Thirty times a year a technician closes a tiny universal joint by pushing one last pin through it. The pin passes two printed resin lugs, whose outer faces are 5.6 mm apart and inner faces 3 mm apart, and between them a resin block with a 1.55 mm stainless pin across its middle. All holes are 0.85 mm and in line. The block must turn on the pin, which stays fixed in the lugs and carries up to 12 N from the stainless pin. The resin must not be hammered or squeezed, and nothing may stand out more than 0.6 mm beyond a lug.

The pin has to go in by thumb and stop by itself, so it gets a head: 1.8 mm across and 0.4 mm thick. The shank is 5.6 mm long and ends flush with the far lug. Gel epoxy at both ends then holds it with no setting force on the resin.

At 0.8 mm it has 0.05 mm of play. Taken as a beam resting on the lugs' inner edges, it bends with 6 N × 1.11 mm = 6.7 N mm, or about 130 MPa, which drawn nickel silver carries easily. That metal also does not gall against the stainless pin, as a second stainless one could.

It is turned from wire of the head's diameter. The slender shank is cut in one pass, so the tool always works beside full stock.

CAD program (CadQuery, mm):

```python
"""Cross pin. From under its head. It is pushed in by hand until the head seats on one lug, and is bonded to both; the cross turns on it."""

import cadquery as cq

PLAY = 0.05  # of turned and drilled fits
CROSS_PIN_HOLE, CROSS_HEAD_D, CROSS_HEAD_T = 0.85, 1.8, 0.4  # cross pins
CROSS_PIN_D = CROSS_PIN_HOLE - PLAY
EDGE = 0.1
YOKE_W = 5.6

head = cq.Workplane("XY").circle(CROSS_HEAD_D / 2).extrude(CROSS_HEAD_T).faces(">Z").chamfer(EDGE)
pin = cq.Workplane("XY").circle(CROSS_PIN_D / 2).extrude(-YOKE_W).faces("<Z").chamfer(EDGE)

result = head.union(pin)
```
